We need the wall that ties the robot's two frame webs together, just in front of the battery. Heights are from the top of the floor plate, sideways positions from the centreline.

The webs' inner faces are 580 apart. The 23 kg battery stands 6 behind the wall. A rubber pad 6 thick, 400 wide and 25 high, centred at 144, lies between them and must bear on solid metal. The battery's sockets face the wall at height 80: a 54 x 25 plug on the centreline and an M12 plug 170 to the right. Both are plugged and pulled by hand. A 12 mm cable bundle runs through at 267 to the right, height 97.

A gear case in front leaves 10 for the wall's thickness; covers leave 174 of height. A hard bump pushes the battery forward with 230 N, and a snagged tote heels the mast sideways with 800 N m. 500 a year.

The wall has to be stiff in its own plane and open where hands and plugs go. A flat plate does both, so it is laser-cut from 6 mm S235 and welded to the floor plate and both webs, then powder-coated with the frame. It is 580 wide and 162 high.

Three slots of 130 x 90 are centred at height 80, on the centreline and 170 to each side. The middle one passes the supply plug, the right one the data plug, and each leaves room for fingers. Square edges from the laser would cut the hands that reach through, so the slots' edges are broken by 0.5 on both faces before the plate is welded in. The slots end at 125. Above them stays an unbroken band 37 high, and the battery's pad bears on it between 131 and 157.

A 30 mm hole at 267 lets the cable bundle pass beside the battery, with room for a grommet. The left side has the same slot and hole, so either face can lie toward the battery. But the plate also fits upside down, which puts the holes at 65 instead of 97. The model has no mark against that: an arrow that points up must be laser-marked on the band before the plate is welded in.

The model, in CadQuery:

```python
"""Cross member. Z is the height above the ground, 38 more than the height above the floor plate's top; Y points to the left, and X = 0 is the face toward the battery."""

import cadquery as cq

CLEARANCE = 30
FLOOR_T = 8
FLOOR_Z = CLEARANCE + FLOOR_T
WEB_Y = 290
CROSS_T = 6
LANE_Y = 267
LANE_D = 30
CROSS_PORT_Z = 135
EDGE_BREAK = 0.5  # on the slots' edges, which a hand meets
SHELF_Z = 190
SHELF_T = 10
TOP_Z = SHELF_Z + SHELF_T

plate = cq.Workplane("XY", origin=(0, 0, FLOOR_Z)).box(
    CROSS_T, 2 * WEB_Y, TOP_Z - FLOOR_Z, centered=(False, True, False)
)

slots = (
    cq.Workplane("YZ")
    .pushPoints([(y, 118) for y in (-170, 0, 170)])
    .slot2D(130, 90)
    .extrude(CROSS_T)
)

lane_holes = (
    cq.Workplane("YZ")
    .pushPoints([(-LANE_Y, CROSS_PORT_Z), (LANE_Y, CROSS_PORT_Z)])
    .circle(LANE_D / 2)
    .extrude(CROSS_T)
)

inside_outline = cq.selectors.BoxSelector(
    (-1, -WEB_Y + 1, FLOOR_Z + 1), (CROSS_T + 1, WEB_Y - 1, TOP_Z - 1)
)

result = (
    plate.cut(slots)
    .faces("|X")
    .edges(inside_outline)
    .chamfer(EDGE_BREAK)  # the slots, on both faces
    .cut(lane_holes)
)
```
